Water goes into a heat-pipe column, and air comes out, through one small passage that must then be shut for good. With the column's rim as zero and depths counted down, the passage goes through a 2.7 mm hole on the axis of a dished lid, whose floor lies between 9.1 and 9.9 mm; above it the dish widens at 30° to a wall 21.5 mm across, and resin later fills it to the rim. Closing tools can work only above the rim, yet nothing may stand above it in the end. It is joined to the lid in a furnace at 820 °C in gas containing hydrogen, must hold vacuum for years and 12 bar briefly, and is needed 50,000 times a year.

The tools reach only above the rim and the finished part must lie below it, so the tube is closed while straight and then bent down.

It is oxygen-free copper, 2.5 mm with a 0.25 mm wall, which leaves the furnace soft enough to pinch and bend. Jaws flatten 2 mm of it to 0.22 mm. That is under half of the two walls' 0.5 mm, so the faces cold-weld while the pump still runs. The tail is sawn off and a 0.8 mm weld bead closes the tip.

The bend has a 5 mm radius, two diameters, and starts 1.8 mm above the lid's floor, clear of the braze. The stub then lies level with its top 1 mm below the rim, covered by resin, and over 1 mm inside the dish's wall. Downwards the tube stands 5 mm clear of the lid, which keeps braze away from its mouth.

The part in CadQuery (millimetres):

```python
"""Fill tube, as bent. Z = 0 is its open lower end, 14.9 mm below the column's rim, and Z points up."""

from math import pi
import cadquery as cq

CAP_T = 0.8
TUBE_D, TUBE_WALL = 2.5, 0.25
TUBE_UNDER, TUBE_OVER = 5, 1.8  # keep the tube's mouth and its bend away from the braze
TUBE_BEND_R, TUBE_TAPER = 5, 2
PINCH_L, PINCH_T = 2, 0.22  # under half of the two walls, which cold-welds them
BEAD_D = 0.8  # weld across the cut tip
TUBE_STEM = TUBE_UNDER + CAP_T + TUBE_OVER
TUBE_BORE = TUBE_D - 2 * TUBE_WALL

# Pinched, cut and welded above the rim while it stands upright, then bent down into the end cap
seam = pi * TUBE_BORE / 2
bend_end = cq.Vector(TUBE_BEND_R, 0, TUBE_STEM + TUBE_BEND_R)
pinch = bend_end + cq.Vector(TUBE_TAPER, 0, 0)

stem = cq.Workplane("XY").circle(TUBE_D / 2).circle(TUBE_BORE / 2).extrude(TUBE_STEM)
bend = (
    cq.Workplane("XY", origin=(0, 0, TUBE_STEM))
    .circle(TUBE_D / 2)
    .circle(TUBE_BORE / 2)
    .revolve(90, (TUBE_BEND_R, 0, 0), (TUBE_BEND_R, 1, 0))
)
taper = (
    cq.Workplane("YZ", origin=bend_end)
    .circle(TUBE_D / 2)
    .workplane(offset=TUBE_TAPER)
    .ellipse(seam / 2 + TUBE_WALL, PINCH_T / 2)
    .loft(combine=False)
)
tip = (
    cq.Workplane("YZ", origin=pinch)
    .ellipse(seam / 2 + TUBE_WALL, PINCH_T / 2)
    .extrude(PINCH_L)
)
# the bore closes where the pinch begins
bore_end = cq.Solid.makeCone(TUBE_BORE / 2, 0, TUBE_TAPER, pnt=bend_end, dir=cq.Vector(1, 0, 0))
bead = (
    cq.Workplane("XZ", origin=pinch + cq.Vector(PINCH_L, 0, 0))
    .circle(BEAD_D / 2)
    .extrude((seam + BEAD_D) / 2, both=True)
)

result = (
    stem.union(bend)
    .union(taper)
    .union(tip)
    .cut(cq.Workplane(obj=bore_end))
    .union(bead)
)
```
